Each belt idler of a gantry machine turns on two 6001 ball bearings on a fixed 12.01 mm pin, and something must hold the bearings' inner rings exactly 12.5 mm apart. The inner rings are 17.1 mm in outside diameter and stand still, while the outer rings, which begin at 17.7 mm, turn with the wheel. The only real load comes at assembly, when both rings are pushed onto the pin through this piece; three idlers in each of 200 machines a year make 600.

A plain ring does it, turned from 6061 bar, drilled, parted off and faced.

The length is the one size that matters, so the last cut faces it to 12.5 mm. If it were short, pressing the second ring home would load the balls sideways. At the right length the push goes from ring to ring and misses them.

The outside is 16 mm. That covers most of the inner ring's face and stays 0.85 mm a side inside the turning outer ring. The bore is 12.2 mm, so the spacer slips over the pin and doesn't add to the pressing force.

Nothing rubs on it in service, so tumbling off the burrs is all the finish it needs.

CAD program (build123d, mm):

```python
"""Idler spacer."""

from build123d import *

PULLEY_L = 30
PULLEY_CHEEK = 1.5
BEARING_BORE = 12
BEARING_W = 8
PIN_COLLAR, SPACER_L = 16, PULLEY_L - PULLEY_CHEEK - 2 * BEARING_W
ADD, CUT = Mode.ADD, Mode.SUBTRACT
XY = Plane.XY
CENTRE = [(0, 0)]


def span(size):
    """A size is a pair of coordinates, or a width about 0."""
    return sorted(size) if isinstance(size, (tuple, list)) else (-size / 2, size / 2)


def pad(sketch, reach, plane, mode):
    """Extrudes a sketch between two coordinates on the axis square to its plane."""
    (start, end), way = span(reach), sum(plane.z_dir)
    extrude(plane.offset(start * way) * sketch.sketch, end - start, dir=plane.z_dir * way, mode=mode)


def rod(d, reach, at=CENTRE, plane=XY, mode=ADD):
    with BuildSketch() as sketch, Locations(*at):
        Circle(d / 2)
    pad(sketch, reach, plane, mode)


def hole(d, reach, at=CENTRE, plane=XY):
    rod(d, reach, at, plane, CUT)


with BuildPart() as part:
    rod(PIN_COLLAR, (0, SPACER_L))
    hole(BEARING_BORE + 0.2, (0, SPACER_L))

result = part.part
```
